Two identical gears are wanted in each hobbing machine: one in the train that sets the hob's speed, the other in the train that sets the feed.
- Each meshes with a 54-tooth gear of module 4 at 200 mm centres.
- Both shafts have the same splined end: six ribs 6 mm wide and 29.98 mm across, root 24.8 mm, usable for 24 mm. The ribs' flanks must centre the gear.
- The seat is 27 mm long from its shoulder. The gear must stand slightly past it, so that a 44 mm washer can clamp it.
- The speed gear is the harder case: 112 N m at 638 rpm, with shocks as the hob's teeth strike. It gets dripping oil; the feed gear runs dry.
- Operators exchange these gears by hand, often, for decades.
- Yearly quantity: 60.

Centres of 200 mm at module 4 allow 100 teeth in all, so this gear has 46. Its pitch diameter is 184 mm, and a width of 28 mm puts it 1 mm past the seat for clamping.

The bore follows the shaft's ribs. Its slots are 6.06 mm wide, so the flanks centre the gear with 0.06 mm of play. Elsewhere it stands clear: the bore is 26.06 mm over a 24.8 mm root, and the slots reach 30.48 mm. At 14 mm mean radius the ribs carry 112 / 0.014 = 8,000 N. Spread over six flanks of about 2 × 24 mm, this is 28 MPa, low enough for shocks and frequent changes.

Tooth force is 112 / 0.092 = 1,220 N. C45 takes it easily; the teeth are hardened against wear, because one of the two gears runs dry. The blank is turned, broached and hobbed.

Four 36 mm holes remove 0.9 kg of nearly 6 kg, which helps the operator, and leave 19 mm of rim.

The teeth, holes and bore have 0.5 mm chamfers at both faces, cut before the teeth are hardened. Sharp edges could cut the operator's hands, and would make the bore hard to start on the ribs. The ribs keep their 24 mm of contact, as they end 1 mm short of the outer face and begin 3 mm from the shoulder.

CAD program (FreeCAD, mm):

```python
"""Change gear 46."""

import math
import FreeCAD as App
import Part
from FreeCAD import Vector

FLANK = math.tan(math.radians(20))
SPEED_MODULE, SPEED_GEARS = 4, (54, 46)  # 64 rpm at the hob; the same pair, swapped, feeds 1.2 mm a turn
GEAR_W = 28
SPUR_BACKLASH = 0.1
STUB_SPLINE = (6, 26, 30, 6)
RUN = 0.06
EDGE_BREAK = 0.5  # chamfers of teeth, holes and bore at both faces


def polar(r, degrees):
    return Vector(r * math.cos(math.radians(degrees)), r * math.sin(math.radians(degrees)), 0)


def splines(size, play=0):
    """The section of a splined bore."""
    ribs, root, outside, wide = size
    root_r, outside_r = (root + play) / 2, outside / 2 + 4 * play
    foot = math.degrees(math.asin((wide + play) / 2 / root_r))
    top = math.degrees(math.asin((wide + play) / 2 / outside_r))
    edges = []
    for a in (360 * k / ribs for k in range(ribs)):
        edges += [
            Part.makeLine(polar(root_r, a - foot), polar(outside_r, a - top)),
            Part.Arc(polar(outside_r, a - top), polar(outside_r, a), polar(outside_r, a + top)).toShape(),
            Part.makeLine(polar(outside_r, a + top), polar(root_r, a + foot)),
            Part.Arc(polar(root_r, a + foot), polar(root_r, a + 180 / ribs), polar(root_r, a + 360 / ribs - foot)).toShape(),
        ]
    return Part.Face(Part.Wire(edges))


def flank(module, teeth, backlash, inset=0):
    """An involute of 20 degrees from root to tip, as (radius, half the tooth's angle); inset moves it into the metal."""
    pitch_r = module * teeth / 2
    base, root, tip = pitch_r / math.hypot(1, FLANK), pitch_r - 1.25 * module - inset, pitch_r + module - inset
    thick = module * math.pi / 2 - backlash - 2 * inset * math.hypot(1, FLANK)

    def involute(r):
        return math.tan(math.acos(base / r)) - math.acos(base / r)

    def half(r):
        return math.degrees(thick / 2 / pitch_r + involute(pitch_r) - involute(r))

    return [(r, half(r)) for r in (root + (tip - root) * f for f in (0, 0.1, 0.3, 0.6, 1))]


def spline(points):
    curve = Part.BSplineCurve()
    curve.interpolate(points)
    return curve.toShape()


def toothed(module, teeth, backlash, inset=0):
    """The section of a gear."""
    side = flank(module, teeth, backlash, inset)
    root, foot = side[0]
    tip = side[-1][0]
    edges = []
    for a in (360 * k / teeth for k in range(teeth)):
        up = [polar(r, a - h) for r, h in side]
        down = [polar(r, a + h) for r, h in side[::-1]]
        edges += [
            spline(up),
            Part.Arc(up[-1], polar(tip, a), down[0]).toShape(),
            spline(down),
            Part.Arc(down[-1], polar(root, a + 180 / teeth), polar(root, a + 360 / teeth - foot)).toShape(),
        ]
    return Part.Face(Part.Wire(edges))


def chamfered(section, mouth):
    """A section from face to face, which changes to its mouth at both ends."""
    full, end = section.OuterWire, mouth.OuterWire.toNurbs()  # the mouth's arcs differ in angle from the section's
    wires = []
    for wire, z in ((end, 0), (full, EDGE_BREAK), (full, GEAR_W - EDGE_BREAK), (end, GEAR_W)):
        wires.append(wire.copy())
        wires[-1].translate(Vector(0, 0, z))
    return Part.makeLoft(wires, True, True)


module = SPEED_MODULE
teeth = SPEED_GEARS[1]

gear = chamfered(toothed(module, teeth, SPUR_BACKLASH), toothed(module, teeth, SPUR_BACKLASH, EDGE_BREAK))
bore_mouth = STUB_SPLINE[:1] + tuple(size + 2 * EDGE_BREAK for size in STUB_SPLINE[1:])
bore = chamfered(splines(STUB_SPLINE, RUN), splines(bore_mouth, RUN))
hole_r = round(0.1 * module * teeth)
holes = []
for centre in (polar(0.27 * module * teeth, 45 + 90 * k) for k in range(4)):
    holes += [
        Part.makeCylinder(hole_r, GEAR_W, centre),
        Part.makeCone(hole_r + EDGE_BREAK, hole_r, EDGE_BREAK, centre),
        Part.makeCone(hole_r, hole_r + EDGE_BREAK, EDGE_BREAK, centre + Vector(0, 0, GEAR_W - EDGE_BREAK)),
    ]

result = gear.cut([bore] + holes)
Part.show(result)
```
